- Conductor from the plus end of a battery module's front cell row, round the corner of the cell block, to the module's fuse.
- Datum: the M5 hole in the row's aluminium end link, on the link's outer face. x runs along the row, away from the cells; y runs inward across the module.
- Fuse tag: 12 mm wide, M5 hole at y = 61.6 and at the datum's height. The tag ends at y = 54.6, and the link at x = 8. Its outer face lies at x = 26, square to the link's face.
- The fuse's body begins at y = 72.6. The earthed housing wall is at y = -20.4.
- Current: 25 A continuous. Voltage to earth: up to 576 V DC.
- The link is nickel plated where it is bolted. Both joints must stay sound for the battery's life.
- Sealed housing without a fan; 25 g transport shocks.
- Make 200,000 a year.

Both ends are fixed and at the same height, so a rigid bar with a single bend replaces a cable and its two lugs. It is stamped and bent from copper strip in a progressive die.

- **Section 12 x 1.5 mm.** It matches the fuse tag's width and carries 25 / 18 = 1.4 A/mm². Over some 88 mm between the holes it loses about 0.05 W, which matters in a housing without a fan.
- **One bend, 2 mm inside radius.** The strip lies on the outer faces of link and tag, so both screws go in from outside.
- **8 mm past each hole.** This gives each joint a lap at least 15 mm long, and the inner end stops 3 mm short of the fuse's body.
- **Holes of 5.5 mm.** They are the normal clearance for M5.
- **Finish.** Tin keeps the copper laps from oxidising where they meet the nickel and the fuse tag. Epoxy covers the bar between the laps, so that a stray wire or tool does not touch live copper there.

CAD program (build123d, mm):

```python
"""Fuse lead. The front row's plus; it lies on the fuse's tag.

Drawn at its place in the module, z up: the brief's datum lies at (-188.5, -125.6, 176.5), its x runs toward -x here, and its y toward +y.
"""

from build123d import *

CLEAR = {3: 3.4, 4: 4.5, 5: 5.5, 6: 6.6, 8: 9, 10: 11}  # clearance holes, ISO 273
SHEET = 1.5
WIDTH = 585
CELL_T = 21
CELL_H = 120
POLE_H = 2
POLE_Z = 61.5
ROW_CELLS = 16
END_SHEET_T = 1
SPACER_T = 2
CELL_PITCH = CELL_T + SPACER_T
SPACER_XS = [(k - ROW_CELLS / 2) * CELL_PITCH for k in range(ROW_CELLS + 1)]
ROW_END = SPACER_XS[-1] + END_SHEET_T
ROW_X, ROW_Y, ROW_Z = 20, 62, 115
PLATE_BOSS_H = 21.5
LINK_T = 1.6
POST_X = ROW_END + 23.5
BAR_W, BAR_T, BAR_R, BAR_END = 12, 1.5, 2, 8  # copper bars, the radius of their bends and corners, and how far they run past a hole
BAR_Y, BAR_Z = ROW_Y + CELL_H / 2 + POLE_H + LINK_T, ROW_Z + POLE_Z  # outer face of the end links
BRACKET_X = ROW_X - ROW_END - PLATE_BOSS_H
INSULATOR_H = 25
FUSE_PITCH = 64
TAG_T = 1.5
FUSE_X = BRACKET_X - SHEET - INSULATOR_H
FUSE_YS = (-FUSE_PITCH, 0)


def level(z):
    return Plane.XY.offset(z)


def rounds(d, *spots):
    with BuildSketch(mode=Mode.PRIVATE) as sketch:
        with Locations(*spots or [(0, 0)]):
            Circle(d / 2)
    return sketch.sketch


def outline(*corners):
    """A polygon through (x, y), or (x, y, radius) where the corner is round."""
    if sum(a[0] * b[1] - b[0] * a[1] for a, b in zip(corners, (*corners[1:], corners[0]))) < 0:
        corners = corners[::-1]
    with BuildSketch(mode=Mode.PRIVATE) as sketch:
        Polygon(*[corner[:2] for corner in corners], align=None)
        for x, y, radius in (corner for corner in corners if len(corner) == 3):
            fillet(sketch.vertices().sort_by_distance((x, y, 0))[0], radius)
    return sketch.sketch


def folded(t, r, *path):
    """The section of a sheet of thickness t, bent with inner radius r. The path is one face of it, with the metal on its left."""
    points = [Vector(*point) for point in path]
    ways = [(b - a).normalized() for a, b in zip(points, points[1:])]
    near, far = [], []
    for point, before, after in zip(points, [ways[0], *ways], [*ways, ways[-1]]):
        mitre = Vector(-before.Y - after.Y, before.X + after.X) * (t / (1 + before.dot(after)))
        turn = before.cross(after).Z
        radii = [(), ()] if abs(turn) < 1e-9 else [(r + t,), (r,)] if turn > 0 else [(r,), (r + t,)]
        near.append((point.X, point.Y, *radii[0]))
        far.append((point.X + mitre.X, point.Y + mitre.Y, *radii[1]))
    return outline(*near, *far[::-1])


def boss(plane, sketch, height, draft=0, tip=0, mode=Mode.ADD):
    """Extrudes the sketch from the plane, narrowing by the draft angle, with a radius round its tip."""
    with BuildPart(mode=Mode.PRIVATE) as feature:
        extrude(sketch, amount=height, taper=draft)
        if tip:
            fillet(feature.edges().group_by(Axis.Z, tol_digits=3)[-1], tip)
    add(plane.location * feature.part, mode=mode)


def across(plane, sketch, width, mode=Mode.ADD):
    """Extrudes the sketch evenly to both sides of the plane."""
    boss(plane.offset(-width / 2), sketch, width, mode=mode)


def pierce(plane, sketch):
    across(plane, sketch, 2 * WIDTH, Mode.SUBTRACT)


def round_corners(sheet, t, r):
    """Rounds the corners of a sheet's outline: the sharp edges that run through its thickness."""

    def sharp(edge):
        normals = [face.normal_at(edge @ 0.5) for face in sheet.faces() if edge in face.edges()]
        return normals[0].dot(normals[-1]) < 0.9

    fillet([edge for edge in sheet.edges() if abs(edge.length - t) < 0.001 and sharp(edge)], r)


side = -1
x = FUSE_X - TAG_T
y = FUSE_YS[0]

post = ROW_X - POST_X
path = [(x, y - side * BAR_END), (x, side * BAR_Y), (post + BAR_END, side * BAR_Y)]
with BuildPart() as bar:
    across(level(BAR_Z), folded(BAR_T, BAR_R, *path[::side]), BAR_W)
    round_corners(bar, BAR_T, BAR_R)
    pierce(Plane.XZ, rounds(CLEAR[5], (post, BAR_Z)))
    pierce(Plane.YZ, rounds(CLEAR[5], (y, BAR_Z)))

result = bar.part
```
